A robot backs up to a wall dock and charges through two flat contacts, one above the other, against sprung pins. This is one contact; 400 a year are needed.

Datum: the contact's middle, on the holder's outer face.
- Holder: acetal plate, 128 mm wide and 8 mm thick. A recess 2 mm deep will be milled to the contact's outline.
- Fixing: two M3 screws from behind at 30 mm left and right, reaching 4 mm past the recess's floor. One also clamps the lead.
- The other contact's middle is 20 mm away in height; keep at least 6 mm of air between them.
- The pin may land up to 35 mm sideways and 4 mm up or down. It must meet metal before plastic, with no screw heads in its way.
- 5 A at about 40 V, several dockings a day, indoors.

The pin's scatter sets the face: 35 mm each way sideways and 4 mm in height. A bar of 90 x 12 mm covers that with 10 mm to spare at each end and 2 mm above and below. It leaves 8 mm of air to the other contact.

It is 5 mm thick. With 2 mm in the recess it stands 3 mm proud, so the pin reaches it first. The thickness also gives the M3 screws 4 mm of thread from behind. The tapped holes do run through to the face, but no head stands there.

Copper carries 5 A through 60 mm² without noticeable heating. The outline is flat, so it is laser-cut and tapped, with no tool to pay for. Corners of 3 mm suit a milled recess. Tumbling rounds the edges that the pins may scrape, and 5 µm of nickel keeps the face from tarnishing.

CAD program (OpenSCAD, mm):

```openscad
// Dock contact. Its back, on the recess's floor, is z = 0, and z points out to the pins; the brief's datum is at z = 2.

$fn = 96;

eps = 0.01;

SIDES = [1, -1];

CONTACT = [90, 12, 5];
CONTACT_SCREW_X = 30;
hole_d = 3;
radius = 3;

module outline() {
    offset(r = radius)
        square([CONTACT[0] - 2 * radius, CONTACT[1] - 2 * radius], center = true);
}

difference() {
    linear_extrude(height = CONTACT[2])
        outline();

    for (side = SIDES)
        translate([side * CONTACT_SCREW_X, 0, -eps])
            cylinder(d = hole_d, h = CONTACT[2] + 2 * eps);
}
```
